- Holds one support wheel of a scrubber's squeegee, and limits how far the squeegee rolls sideways.
- Datum: underside of the follower plate, at the wheel's axle line. With new blades the floor is 50 mm below. The plate ends 20 mm behind the axle line.
- Plate, wheel and squeegee tilt together on an arm hinged 203 mm ahead of the axle line. The blades stand 11 to 105 mm behind that line.
- Wheel: 50 mm in diameter, on a shoulder screw with 8.4 mm of M6 thread after a 2.6 mm neck. New blades must bend over by 3 mm before it carries; as they wear it must be resettable 1.5 mm higher or lower.
- Squeegee carrier: its underside is level with the datum and begins 33 mm behind the axle line. It rolls about a lengthwise axis 14 mm below the datum and must stop at 3°, touching 73 mm from that axis.
- Load: 80 N if one wheel carries everything.
- Wet, gritty.
- 800 a year.

With the wheel 3 mm clear of the floor as new blades touch it, the axle belongs 25 + 3 = 28 mm above the floor, 22 mm under the plate. As the arm tilts, the blades sink further than the wheel: 3 × 214 / 203 = 3.2 mm at the front blade's ends and 3 × 308 / 203 = 4.6 mm at the rear blade's middle, so both bend by at least 3 mm all along. Three M6 holes, 11 mm apart and stepped by 1.5 mm, give the wear settings without a slot that could slip.

The lug is laser cut from 10 mm stainless 304, tapped, and welded under the plate. The thickness comes from the screw: past its neck, 10 − 2.6 = 7.4 mm of thread hold, more than its diameter, and the tip stands out by 1 mm. 80 N is no load for the lug.

The roll stop is a nose on the same plate, reaching 20 mm behind the follower, so that 7 mm of it lies under the carrier. Its height follows from the angle: 73 × tan 3° = 3.8 mm below the datum, where the carrier comes down on it at 3°. Cutting wheel holes and stop in one blank fixes their relation without adjustment. The lower rear corner is sloped and rounded.

CAD program (build123d, mm):

```python
"""Support lug. Its nose reaches under the carrier and stops its roll.
Drawn lying flat: x runs to the rear from the axle line, y up from the follower plate's underside, z through the thickness."""

import math
from build123d import *

THICK = 10
GUIDE_D = 50
SQUEEGEE_Z = 40
ROLL_Y = (283, 328)
ROLL_Z = 36
ROLL = 3
SUPPORT_X, SUPPORT_Y, LAY_OVER = 80, 308, 3  # LAY_OVER is the wheel's gap to the floor as new blades touch it
SUPPORT_STEPS = ((-11, -1.5), (0, 0), (11, 1.5))  # the holes that set the support wheels higher as the blades wear


def outline(*corners, r=0, plane=Plane.XY):
    """The outline through corners (u, v) or (u, v, radius), the others rounded by r."""
    face = Face(Wire.make_polygon([c[:2] for c in corners]))
    for corner in corners:
        if radius := corner[2] if len(corner) > 2 else r:
            face = face.fillet_2d(radius, [face.vertices().sort_by_distance(corner[:2])[0]])
    return plane * (face if face.normal_at().Z > 0 else -face)


FOLLOWER_Z = SQUEEGEE_Z + THICK

axle, rear = GUIDE_D / 2 + LAY_OVER - FOLLOWER_Z, ROLL_Y[1] - SUPPORT_Y
rise, roll = FOLLOWER_Z - ROLL_Z, math.radians(ROLL)
nose = rise / math.cos(roll) - rise - (SUPPORT_X - 7) * math.tan(roll)
with BuildPart() as lug:
    extrude(outline((-22, 0), (rear, 0), (rear, nose), (rear + 20, nose), (rear + 20, -14, 4), (rear + 2, axle - 12, 8), (-22, axle - 12, 8)), THICK)
    with Locations(*[(along, axle + up) for along, up in SUPPORT_STEPS]):
        Hole(6 / 2)

result = lug.part
```
